In a robot wrist, a 10 mm shaft drives an HTD 5M belt, 9 mm wide, to an equal pulley of 22 teeth. The belt leaves with a short quarter twist and tries to climb off to either side. Counting from the face of the shaft's ball bearing, whose inner ring is 15 mm across, a turning cover ring of 22 mm bore occupies 0 to 1.5 mm. The belt's centre lies at 24 mm, the shaft ends at 22.5, and its 3 × 3 × 10 key, 1.8 deep, is centred at 9.5. A loose disc, 38 across and 1.5 thick, is available as a side guide, with two M3 screws on a 20 circle. Torque peaks at 1.12 N m, speed at 5,100 rpm; 500 pieces a year.

A twisted belt needs a guide on both sides. One flange, 38 mm across, is turned in one piece with the pulley. On the other side the toothed face stays open so that the teeth can be cut from there, and the loose disc is then screwed on with two M3 screws, in threads 6 mm deep. The tooth gaps end blind at the solid flange, which a hob would cut into; a 3 mm end mill, parallel to the bore, mills them 11 mm deep from the open side.

The material is C45. The pull is 1.12 N m / 17.5 mm = 64 N, so position matters more than strength. A 14 mm nose, 2.5 long, passes through the cover ring and touches only the bearing's inner ring. The hub then widens to 22 mm, 1 mm clear of that ring, and runs to 17 mm.

The teeth occupy 18.5 to 29.5 mm, centred on the belt. They reach 7 mm past the shaft's end, which is acceptable at this load because the bore still has 22.5 mm of support. An M4 set screw at 9.5 mm presses on the middle of the key.

The model, in CadQuery:

```python
"""A6 input pulley."""

import math
import cadquery as cq

LEAD_IN = 0.5
EDGE = 0.3
KEY_WIDTH, KEY_SUNK, KEY_GAP = 3, 1.8, 0.2  # DIN 6885 A
BELT_PITCH = 5
PITCH_LINE = 0.57
PULLEY_FACE = 11
PULLEY_FLANGE = 1.5
GROOVE_R, GROOVE_DEPTH, TOOTH_TIP_R = 1.6, 2.25, 0.45

teeth = 22
hub = [(14, 2.5), (22, 17)]
bore = 10
set_screw = 9.5

tip_d = round(teeth * BELT_PITCH / math.pi - 2 * PITCH_LINE, 2)
flange_d = round(tip_d) + 4
(r1, z1), (r2, z2) = [(d / 2, z) for d, z in hub]
r3, z3 = flange_d / 2, z2 + PULLEY_FLANGE
r4, end = tip_d / 2, z3 + PULLEY_FACE


def tooth_gap():
    """One tooth gap, with a round floor and a radius at the tips of the teeth beside it."""
    floor, tip, apart = r4 - GROOVE_DEPTH + GROOVE_R, r4 - 0.9 * TOOTH_TIP_R, GROOVE_R + TOOTH_TIP_R
    x = (floor ** 2 + tip ** 2 - apart ** 2) / (2 * floor)
    floor, tip = cq.Vector(floor, 0), cq.Vector(x, math.sqrt(tip ** 2 - x ** 2))
    inward, outward = (floor - tip).normalized(), tip.normalized()
    flank = floor - inward * GROOVE_R
    middle = tip + (inward + outward).normalized() * TOOTH_TIP_R
    crest = tip + outward * TOOTH_TIP_R
    return (
        cq.Workplane("XY", origin=(0, 0, z3))
        .moveTo(flank.x, flank.y)
        .threePointArc((middle.x, middle.y), (crest.x, crest.y))
        .lineTo(crest.x + 2, 0)
        .lineTo(crest.x, -crest.y)
        .threePointArc((middle.x, -middle.y), (flank.x, -flank.y))
        .threePointArc((floor.x - GROOVE_R, 0), (flank.x, flank.y))
        .close()
        .extrude(PULLEY_FACE)
    )


# turned blank
piece = (
    cq.Workplane("XZ")
    .polyline([
        (r1 - EDGE, 0), (r1, EDGE), (r1, z1),
        (r2 - LEAD_IN, z1), (r2, z1 + LEAD_IN), (r2, z2),
        (r3 - EDGE, z2), (r3, z2 + EDGE), (r3, z3 - EDGE), (r3 - EDGE, z3),
        (r4, z3), (r4, end - EDGE), (r4 - EDGE, end),
        (bore / 2 + EDGE, end), (bore / 2, end - EDGE), (bore / 2, EDGE), (bore / 2 + EDGE, 0),
    ])
    .close()
    .revolve(360, (0, 0), (0, 1))
    .rotate((0, 0, 0), (0, 0, 1), 160)
)

# belt teeth
gap = tooth_gap().val()
piece = piece.cut(
    cq.Workplane("XY").polarArray(0, 0, 360, teeth).eachpoint(lambda loc: gap.moved(loc))
)

# keyway
key_top = bore / 2 - KEY_SUNK + KEY_WIDTH
piece = piece.cut(
    cq.Workplane("XY").box(key_top + KEY_GAP, KEY_WIDTH, end, centered=(False, True, False))
)

# M4 set screw, through the hub wall into the bore
piece = piece.cut(
    cq.Workplane("YZ", origin=(0, 0, set_screw)).circle(4 / 2).extrude(r2 + 1)
)

# M3 flange threads, 6 deep, with their pilot holes
thread = (
    cq.Workplane("XZ")
    .polyline([(0, 0), (1.5, 0), (1.5, -6), (1.25, -6), (1.25, -7), (0, -7.45)])
    .close()
    .revolve(360, (0, 0), (0, 1))
)
for y in (10, -10):
    piece = piece.cut(thread.translate((0, y, end)))

result = piece
```
